We need an anchor on the hull's sloping nose plate for the actuator that swings the front idlers. Thirty a year.

Datum: the point on the plate midway between two M6 threads, which lie 54 mm apart along the slope. The 12 mm pin runs across the slope, 17 mm above the datum. On it turns the actuator's rod end, 19.8 mm wide and reaching 11 mm from the pin's axis all round.

The actuator gives 2.7 kN, and 3.4 kN at peak. When it pushes, it presses toward the plate at 13 to 40 degrees to the surface, depending on its position. Cover panels leave 34 mm of width for the lug. It sits outside, in rain and dirt.

The pin needs support on both sides of the rod end, so this is a fork on a base, milled from one block of 6061-T6 without a weld at the root.

The slot is 20.6 mm wide, 0.4 mm clear of the rod end on each side. The lug is 30 mm wide, which leaves 2 mm to each panel and makes the cheeks 4.7 mm thick. At peak they see 3,400 / (2 × 4.7 × 12) = 30 MPa under the pin.

The slot's floor is 12 mm below the pin, so the rod end can swing with 1 mm to spare. The base is 5 mm thick and 72 mm long, and reaches past both screws. At the flattest angle nearly all the force runs along the plate: 3.3 kN on two M6 screws, about 82 MPa in shear if friction gives no help.

CAD program (CadQuery, mm):

```python
"""Nose lug.

x points up the slope, z away from the plate. The origin lies on the plate's surface, 66 mm up the slope from the datum, which is at x = -66.
"""

import cadquery as cq

NOSE_EYE, NOSE_LUG_SCREWS = (-66, 17), [(-93, 0), (-39, 0)]
PIN_D = 12
CLEAR = {3: 3.4, 4: 4.5, 5: 5.5, 6: 6.6, 8: 9, 10: 10.5}

x, z = NOSE_EYE

base = (
    cq.Workplane("XY", origin=(x, 0, 0))
    .box(72, 30, 5, centered=(True, True, False))
    .edges("|Z")
    .fillet(4)
)
ears = (
    cq.Workplane("XY", origin=(x, 0, 0))
    .box(28, 30, z + 13, centered=(True, True, False))
    .edges("|Y and >Z")
    .fillet(12)
)
pocket = cq.Workplane("XY", origin=(x, 0, 5)).box(40, 20.6, 35, centered=(True, True, False))

lug = base.union(ears).cut(pocket)

# A bore that fits, with a lead-in of 0.5.
lug = (
    lug.copyWorkplane(cq.Workplane("XZ", origin=(0, -15, 0)))
    .pushPoints([NOSE_EYE])
    .cskHole(PIN_D, PIN_D + 1, 90)
)

lug = (
    lug.copyWorkplane(cq.Workplane("XY", origin=(0, 0, 5)))
    .pushPoints(NOSE_LUG_SCREWS)
    .hole(CLEAR[6], 5)
)

result = lug
```
